Upper half of a mower's rear housing, which holds two wheel motors, a roll shaft and the battery.

Datum: x ahead of the rear axle, y from the centreline, z above ground.
- Meets the lower half at z 110, the height of axle and shaft, over 2 mm foam in a groove 3.8 mm wide, with its floor at z 107.
- Motor flanges, 36 mm across, leave through both sides at x 0. The motors' inner ends are at y ±48.
- Shaft bushes, 28 mm across, at x 112 to 131.5 and 158.5 to 178; a 35 mm shaft seal at x 188 to 193.
- Battery: x −67 to 51, y ±38, z 118.5 to 183. It slides out backwards, gripped by its sides. Rain may enter its bay, but not the motor room. Three leads leave the bay.
- Mudguards, a cover and the battery's socket screw on at z 190; a hatch hinges at x −82, z 110.
- Roll buffers at (183, ±66), z 140, each take 260 N.
- 30,000 a year, outdoors.

The battery decides the shape. I give it a walled pocket of its own, closed toward the motors, so an open hatch wets only the bay. It reaches in between the motors' ends. Its mouth is 120 mm wide as far as x −30, which leaves room for fingers beside the pack, and narrows to 85 mm ahead of that, and with the draft to 83 mm at its end. Three grommet holes in the end wall pass the leads.

A tongue along the lower edge presses the foam from 2 to 1.4 mm, or 30 %. Ten hollow posts carry the closing screws near the parting, so short screws do. Ribs hold the bushes at both ends, and half-round openings close on the flanges and the shaft's seal.

The roof is at z 190 over the battery and drops to 140 ahead, where the buffers sit.

PP-GF30 is stiff enough, cheap and indifferent to water. The mould opens upward, and one side core from the rear forms the bay.

The model, in CadQuery:

```python
"""Carrier shell."""

import math
import cadquery as cq

REAR_R = 110
AXLE_Z = REAR_R  # the roll axis meets the rear axle
WALL, SKIN, RIB = 3, 2.5, 1.8  # structural walls, covers, ribs
DRAFT, FINE = 1.5, 0.6  # degrees on walls, and on ribs and bosses

XY, YZ = cq.Plane.named("XY"), cq.Plane.named("YZ")


def slope(degrees):
    return math.tan(math.radians(degrees))


def both(half):
    """The closed outline whose left half runs from the rear to the front."""
    return [(x, -y, *r) for x, y, *r in half] + half[::-1]


def pairs(spots):
    return [(x, s * y, *rest) for x, y, *rest in spots for s in (1, -1)]


def oblong(x0, x1, y0, y1, r=0):
    return [(x0, y0, r), (x1, y0, r), (x1, y1, r), (x0, y1, r)]


def outline(corners, inset=0, plane=XY, height=0):
    """A polygon of corners (u, v, radius), drawn in by inset."""
    points = [cq.Vector(c[0], c[1]) for c in corners]
    hand = math.copysign(1, sum(a.cross(b).z for a, b in zip(points, points[1:] + points[:1])))
    turns = []
    for k, here in enumerate(points):
        come, go = (here - points[k - 1]).normalized(), (points[(k + 1) % len(points)] - here).normalized()
        inward = cq.Vector(-come.y - go.y, come.x + go.x) * (hand / (1 + come.dot(go)))
        tip, bend = here + inward * inset, math.atan2(come.cross(go).z, come.dot(go))
        r = corners[k][2] if len(corners[k]) > 2 else 0
        if not r:
            turns.append([(tip.x, tip.y)])
            continue
        r = max(r - inset * math.copysign(1, bend * hand), 0.6)
        back = r * math.tan(abs(bend) / 2)
        arc = [tip - come * back, tip + (go - come).normalized() * (r / math.cos(bend / 2) - r), tip + go * back]
        turns.append([(p.x, p.y) for p in arc])
    sketch = cq.Workplane(plane).workplane(offset=height).moveTo(*turns[0][0])
    for k, turn in enumerate(turns):
        if k:
            sketch = sketch.lineTo(*turn[0])
        if len(turn) > 1:
            sketch = sketch.threePointArc(turn[1], turn[2])
    return sketch.close()


def tapered(corners, levels, plane=XY):
    """A ruled loft of one outline through levels (height, inset)."""
    return cq.Workplane(obj=cq.Solid.makeLoft([outline(corners, inset, plane, h).val() for h, inset in levels], True))


def drafted(corners, wide, narrow, inset=0, draft=DRAFT, plane=XY):
    """An outline extruded with draft, from the height where it is widest."""
    return tapered(corners, [(wide, inset), (narrow, inset + abs(narrow - wide) * slope(draft))], plane)


def across(corners, inset=0, reach=300):
    """A side profile (x, z, radius) extruded across the mower."""
    return outline(corners, inset, cq.Plane.named("XZ"), -reach).extrude(2 * reach)


def turned(profile, at=(0, 0), plane=XY):
    """A profile (radius, height) revolved about the plane's normal."""
    solid = cq.Workplane("XZ").polyline(profile).close().revolve(360, (0, 0, 0), (0, 1, 0)).val()
    return cq.Workplane(obj=solid.moved(cq.Location(plane) * cq.Location((at[0], at[1], 0))))


def rod(d, h0, h1, at=(0, 0), draft=0, plane=XY):
    """A round of diameter d at h0, which grows toward h1 by the draft."""
    return turned([(0, h0), (d / 2, h0), (d / 2 + abs(h1 - h0) * slope(draft), h1), (0, h1)], at, plane)


def without(first, others):
    return cq.Workplane(obj=first.val().cut(*[other.val() for other in others]))


def rib(a, b, tip, root, thick):
    """A drafted rib from a to b, thinnest at its tip."""
    side = (cq.Vector(*b) - cq.Vector(*a)).normalized().cross(cq.Vector(0, 0, 1)) * (thick / 2)
    corners = [(p[0] + s * side.x, p[1] + s * side.y) for p, s in ((a, 1), (b, 1), (b, -1), (a, -1))]
    return tapered(corners, [(tip, 0), (root, -abs(tip - root) * slope(FINE))])


BIG = (8, 3.2, 4.4, 9.5)
GROMMET_D = 8


def bosses(spots, tip, root, size=BIG):
    return [rod(size[0], tip, root, at, FINE) for at in spots]


def pilots(spots, mouth, floor, size=BIG):
    """Blind pilot holes with a lead-in."""
    r, way = size[1] / 2, math.copysign(1, floor - mouth)
    profile = [(0, mouth - way * 0.2), (r + 0.6, mouth - way * 0.2), (r, mouth + way * 0.4), (r - abs(floor - mouth) * slope(FINE), floor), (0, floor)]
    return [turned(profile, at) for at in spots]


def holes(spots, d, h0, h1):
    return [rod(d, h0, h1, at) for at in spots]


def wells(spots, foot, mouth, size=BIG):
    """Hollow posts that carry a screw's head near their foot: their outsides, and their bores."""
    way = math.copysign(1, mouth - foot)
    head, r = foot + way * WALL, size[3] / 2
    bore = [(0, foot - way), (size[2] / 2, foot - way), (size[2] / 2, head), (r, head), (r + abs(mouth + way - head) * slope(FINE), mouth + way), (0, mouth + way)]
    return [rod(size[3] + 2 * RIB + 0.4, foot, mouth, at, FINE) for at in spots], [turned(bore, at) for at in spots]


def between(corners, outer, inner, wide, narrow, draft=3):
    """A drafted band along an outline, between two insets."""
    lean = abs(narrow - wide) * slope(draft)
    return tapered(corners, [(wide, outer), (narrow, outer + lean)]).cut(tapered(corners, [(wide, inner), (narrow, inner - lean)]))


SIDEWAYS = cq.Plane((0, 0, 0), (-1, 0, 0), (0, 1, 0))  # u is -x, v is z, heights are y
SEAL_D = 35
BUFFER_X = 183
BUFFER_Y = 66
BUFFER_STEM = 5
CARRIER_NOSE_Z = 140
BUFFERS = pairs([(BUFFER_X, BUFFER_Y)])
CARRIER_BACK, CARRIER_FRONT, CARRIER_Y, ROOF_Z, BOX_FRONT, LIP = -76, 194, 174, 190, 86, 3
CARRIER = both([(CARRIER_BACK, 130, 20), (-56, CARRIER_Y, 16), (54, CARRIER_Y, 16), (74, 134, 30), (116, 86, 30), (CARRIER_FRONT, 84, 14)])
TONGUE_Z = AXLE_Z - 1.6
PAN_GROOVE = (1.2, 4.8)
BOX_SCREWS, NOSE_BOX_SCREWS = pairs([(-47, 150), (47, 150), (-56, 80)]), pairs([(100, 34), (176.5, 30)])
GEARBOX_Y = 148
HUB_D = 36
BUSH_D = 28
BUSH_L = 19.5
BUSH_BACK = 112
BUSH_FRONT = 178
BUSH_RIBS = (BUSH_BACK + 1.5, BUSH_BACK + BUSH_L - 2, BUSH_FRONT - BUSH_L + 2, BUSH_FRONT - 1.5)
BAY, BAY_END = oblong(-43, 43, 116, ROOF_Z - WALL, 5), 56  # for 20 V slide packs up to 120 x 82 x 65, rail included
FINGER_HALF, FINGER_END = 60, -30  # the mouth is wider, so that a hand grips the pack by both sides
BAY_WAYS = {"plus": (14, 180.5), "thermistor": (0, 180.5), "minus": (-14, 180.5)}  # y, z
SOCKET_SCREWS, GUARD_SCREWS, COVER_SCREWS = pairs([(-34, 29), (36, 29)]), [(-26, 138), (26, 138)], pairs([(-24, 86), (40, 80)])
HINGE_X = -82
HINGE_D = 4.4
HINGE_Y = FINGER_HALF + 10
RIDGE_X = -61
RIDGE_TOP = ROOF_Z + 1.6  # the ridge that the hatch's latch catches


def carrier_ways():
    """Where the motor flanges and the roll shaft's seal pass between pan and shell."""
    return [rod(HUB_D + 0.1, s * (GEARBOX_Y + 8), s * 180, (0, AXLE_Z), 0, SIDEWAYS) for s in (1, -1)] + [rod(SEAL_D, 184, 200, (0, AXLE_Z), 0, YZ)]


def seal_collar(parting, end):
    """Half of the seat of the shaft's seal, outside the wall."""
    return rod(SEAL_D + 5, CARRIER_FRONT - LIP - 2, 200, (0, AXLE_Z), 0, YZ).intersect(drafted(CARRIER, parting, end))


def carrier_beds():
    return [rod(BUSH_D, BUSH_BACK - 1, BUSH_FRONT + 1, (0, AXLE_Z), 0, YZ), rod(HINGE_D + 0.5, -HINGE_Y - 7, HINGE_Y + 7, (-HINGE_X, AXLE_Z), 0, SIDEWAYS)]


def hinge_lugs(tip, root):
    return [rib((HINGE_X - 5.5, y), (CARRIER_BACK + 5, y), tip, root, 4) for y in (HINGE_Y, -HINGE_Y)]


def bay():
    """The battery bay with its wide mouth, which a side core forms from behind."""
    mouth = [(math.copysign(FINGER_HALF, y), z, r) for y, z, r in BAY]
    deep, wide = [drafted(section, CARRIER_BACK - 40, end, -40 * slope(FINE), FINE, YZ) for section, end in ((BAY, BAY_END), (mouth, FINGER_END))]
    return deep.union(wide)


def bay_ways():
    return [rod(GROMMET_D, BAY_END + 2 * WALL, BAY_END - 1, at, 1, YZ) for at in BAY_WAYS.values()]


def shell_body(d=0):
    side = [(-100, 90), (-100, ROOF_Z), (BOX_FRONT - 2, ROOF_Z, 6), (BOX_FRONT, CARRIER_NOSE_Z, 4), (220, CARRIER_NOSE_Z), (220, 90)]
    return drafted(CARRIER, AXLE_Z - d, ROOF_Z + 1, LIP + d).intersect(across(side, d))


tall, low = wells(BOX_SCREWS, AXLE_Z, ROOF_Z), wells(NOSE_BOX_SCREWS, AXLE_Z, CARRIER_NOSE_Z)
above = pairs(GUARD_SCREWS) + COVER_SCREWS

shell = (
    shell_body()
    .union(drafted(CARRIER, AXLE_Z, AXLE_Z + WALL))
    .union(seal_collar(AXLE_Z, CARRIER_NOSE_Z))
    .union(between(CARRIER, PAN_GROOVE[0] + 0.15, PAN_GROOVE[1] - 0.15, AXLE_Z, TONGUE_Z))
)

half = [(-90, FINGER_HALF + 2), (FINGER_END + SKIN, FINGER_HALF + 1.4), (FINGER_END + SKIN, 44.4), (BAY_END + WALL, 43.6)]
tunnel = drafted(both(half), ROOF_Z + 5, 113.5, -1.7, FINE)
kept = [tunnel] + tall[0] + low[0] + bosses(above, ROOF_Z - 14, ROOF_Z) + [rib((x, -100), (x, 100), AXLE_Z + 0.3, CARRIER_NOSE_Z, 2.2) for x in BUSH_RIBS]
shell = shell.cut(without(shell_body(WALL), kept))

for lug in hinge_lugs(AXLE_Z + 7, AXLE_Z):
    shell = shell.union(lug)
ridge = [(RIDGE_X - 5, ROOF_Z - 1), (RIDGE_X - 5, ROOF_Z), (RIDGE_X - 1, RIDGE_TOP), (RIDGE_X, RIDGE_TOP), (RIDGE_X, ROOF_Z - 1)]
shell = shell.union(across(ridge, 0, 9))

openings = [bay()] + bay_ways() + carrier_ways() + carrier_beds() + tall[1] + low[1] + pilots(above, ROOF_Z, ROOF_Z - 12)
openings += holes(SOCKET_SCREWS, 4.5, ROOF_Z - 6, ROOF_Z + 1) + holes(BUFFERS, BUFFER_STEM, CARRIER_NOSE_Z - 4, CARRIER_NOSE_Z + 1)
shell = without(shell, openings).clean()

result = shell
```
